Between two impellers of a multistage pump, the water turns inward over a fixed plate and rises into the next eye. That plate is your part. It also holds the shaft's bush in the middle.

Heights count from the chamber's lower edge:
- The bush's holder comes from below. Its collar is 60 mm across, and its shoulder, 66 mm across, bears on your part's underside at 116 mm.
- Eight guide vanes of 1.5 mm sheet stand on your part, from a radius of 46 mm outward, and carry it from the chamber's roof.
- The roof's underside rises from 127 mm at a radius of 117 mm to 135 mm at 70 mm.
- The impeller under it turns, and reaches up to 91 mm.

Water leaves the impeller outward and upward, and passes round your part's rim. The pressure across the part stays below one stage's 2.3 bar. Clean water to 80 °C, partly chlorinated. Six per pump, 9,000 a year.

A round plate that eight vanes support needs no casting. I draw it from 1.5 mm sheet, the vanes' own thickness, which suits welding them together. It is 316 for chlorinated water, and 9,000 a year pay for the tool.

The middle is flat out to a radius of 37 mm, so the holder's shoulder lies flat against it. The hole is 60.1 mm across and centres the holder's 60 mm collar.

From there the plate falls 10 mm out to a radius of 82 mm. It runs nearly along the chamber's roof and keeps the passage about 25 mm high, so the water is led inward without a sudden change of section.

The last 10 mm fall steeply, by 9 mm, after a bend of 15 mm radius. The water comes up past the rim and has to turn back over it; the bend gives it a rounded path. The rim's underside stays at 97 mm, 6 mm above the impeller's highest point.

The model, in FreeCAD:

```python
"""Guide cone. z = 0 is the underside of its flat middle, 116 mm above the chamber's lower edge."""

import math
import FreeCAD as App
import Part
from FreeCAD import Vector

SHEET = 1.5
HOLDER_R = 30
GUIDE_LINE = [(HOLDER_R + 0.05, 0), (37, 0, 6), (82, -10, 15), (92, -19)]


def beside(line, gap):
    """The line that runs this far to the left of another."""
    ways = [Vector(b[0] - a[0], b[1] - a[1], 0).normalize() for a, b in zip(line, line[1:])]
    points = []
    for (x, y, *radius), before, after in zip(line, [ways[0], *ways], [*ways, ways[-1]]):
        mitre = (before + after) * (gap / (1 + before.dot(after)))
        points.append((x - mitre.y, y + mitre.x, *[r - gap * math.copysign(1, before.cross(after).z) for r in radius]))
    return points


def between(leg, x):
    """The second coordinate of a straight, at this first one."""
    (x0, y0), (x1, y1) = (point[:2] for point in leg)
    return y0 + (y1 - y0) * (x - x0) / (x1 - x0)


def rounded(points):
    """For each corner of a closed line its point, or the start, middle and end of its arc."""
    spots, result = [Vector(point[0], 0, point[1]) for point in points], []
    for k, (spot, (_, _, *radius)) in enumerate(zip(spots, points)):
        if not any(radius):
            result.append([spot])
            continue
        back, ahead = ((spots[(k + step) % len(spots)] - spot).normalize() for step in (-1, 1))
        half = back.getAngle(ahead) / 2
        reach, bow = radius[0] / math.tan(half), radius[0] / math.sin(half) - radius[0]
        result.append([spot + back * reach, spot + (back + ahead).normalize() * bow, spot + ahead * reach])
    return result


def outline(*points):
    bends = rounded(points)
    edges = []
    for a, b in zip(bends, [*bends[1:], bends[0]]):
        if len(a) == 3:
            edges.append(Part.Arc(*a).toShape())
        if (a[-1] - b[0]).Length > 1e-6:
            edges.append(Part.LineSegment(a[-1], b[0]).toShape())
    return Part.Face(Part.Wire(edges))


def turned(*points):
    return outline(*points).revolve(Vector(0, 0, 0), Vector(0, 0, 1), 360)


line = GUIDE_LINE
thickness = SHEET

back = beside(line, thickness)
for end, leg in ((0, back[:2]), (-1, back[-2:])):
    back[end] = (line[end][0], between(leg, line[end][0]))

result = turned(*line, *back[::-1])
Part.show(result)
```
